At the front of each track on a tank-cleaning crawler, a free-running wheel turns the belt round. All positions are from the wheel's middle plane.

- Belt: 100 mm wide, inner face at 95 mm radius. Two rows of guide horns, centred at ±16.5 mm, are 10 mm wide and 8 mm high.
- Two 6205 bearings (25 × 52 × 15 mm), outer faces at ±17.5 mm.
- Two lip seals, 32 × 55 × 7 mm, outside the bearings. Each runs on a sleeve whose 56.8 mm guard flange starts at ±26.1 mm.
- The carrying fork is 57.15 mm wide inside.
- Belt load: 1 kN at rest, about 2.2 kN in reverse.
- Steel debris in flammable vapour: no sparks.
- 60 a year.

Phosphor bronze answers the spark risk and resists the wet. At sixty a year a turned billet needs no pattern.

The wheel is 190 mm across and 55 mm wide, so it clears the fork by about 1 mm a side. Two grooves, 13 mm wide and 9 mm deep, give the horns 1.5 mm at each flank and 1 mm at the tip. Three treads carry the belt between and beside them.

Each end has stepped seats: 51.99 mm for the bearing, 54.97 mm for the seal, then a 58 mm recess, 2 mm deep, that takes the sleeve's guard flange. The seal's step gives it a shoulder to press against. A narrower 47 mm bore between the bearings locates their outer rings.

Six 38 mm holes on a 56 mm radius take out weight. They leave 8 mm of metal to the recess and 11 mm below the grooves.

The part in build123d (millimetres):

```python
"""Idler."""

from functools import cache
from math import cos, radians, sin
from build123d import *

EDGE = 0.5  # lead-in on turned corners
PRESS, LIGHT_PRESS = 0.03, 0.01  # interference in the seat of a taper bearing, seal or bush, and of a ball or needle bearing


def polar(r, angle, about=(0, 0)):
    return (about[0] + r * cos(radians(angle)), about[1] + r * sin(radians(angle)))


def circle_of(r, count, start=0):
    return [polar(r, start + 360 * k / count) for k in range(count)]


def steps(start, *runs, bore=False, edge=EDGE):
    """The (radius, z) outline of a stepped shaft or bore, from runs of (diameter, z at its end), with chamfered corners."""
    way, line, z0 = (1 if bore else -1), [], start
    for k, (d, z1) in enumerate(runs):
        proud = [not 0 <= n < len(runs) or way * (runs[n][0] - d) > 2 * edge for n in (k - 1, k + 1)]
        line += [(d / 2 + way * edge, z0), (d / 2, z0 + edge)] if proud[0] and edge else [(d / 2, z0)]
        line += [(d / 2, z1 - edge), (d / 2 + way * edge, z1)] if proud[1] and edge else [(d / 2, z1)]
        z0 = z1
    return line


BELT_IN = 95
HORN_ROW = 16.5
HORN_W = 10
HORN_H = 8
WHEEL_W = 55
GUARD_SINK = 2
GUARD_LAP = 3
IDLER_BEARING, IDLER_SEAL = (25, 52, 15), (32, 55, 7)  # 6205
IDLER_HOLE, IDLER_HOLES = 38, circle_of(56, 6)
SEAL_IN = WHEEL_W / 2 - GUARD_SINK - IDLER_SEAL[2]
BEARING_OUT = SEAL_IN - 1
GROOVE_DEPTH, WHEEL_GROOVES = HORN_H + 1, [(y - HORN_W / 2 - 1.5, y + HORN_W / 2 + 1.5) for y in (-HORN_ROW, HORN_ROW)]


def wheel(d, bearing, seal):
    """Three treads, with grooves for the belt's horns between them, and in each end a seat for a bearing, a seal and its guard."""
    half, seat = WHEEL_W / 2, BEARING_OUT - bearing[2]
    ends = [(bearing[1] - LIGHT_PRESS, seat, SEAL_IN), (seal[1] - PRESS, SEAL_IN, half - GUARD_SINK), (seal[1] + GUARD_LAP, half - GUARD_SINK, half)]
    return (steps(-half, *[run for start, end in WHEEL_GROOVES for run in ((d, start), (d - 2 * GROOVE_DEPTH, end))], (d, half)),
            steps(-half, *[(bore, -start) for bore, start, _ in ends[::-1]], (bearing[1] - 5, seat), *[(bore, end) for bore, _, end in ends], bore=True, edge=0.3))


IDLER = wheel(2 * BELT_IN, IDLER_BEARING, IDLER_SEAL)


def half_section(outside, inside=()):
    """Half the cut through a turned piece. A bore that stops short of the far end is blind."""
    first, last = outside[0][1], outside[-1][1]
    back = list(inside)[::-1] if inside and inside[-1][1] >= last else [(0, last), (0, inside[-1][1] if inside else first), *list(inside)[::-1]]
    with BuildSketch(Plane.XZ) as cut:
        Polygon(*outside, *back, align=None)
    return cut.sketch


@cache
def make_idler():
    with BuildPart() as idler:
        revolve(half_section(*IDLER), Axis.Z)
        with Locations(*IDLER_HOLES):
            Hole(IDLER_HOLE / 2)
    return idler.part


result = make_idler()
```
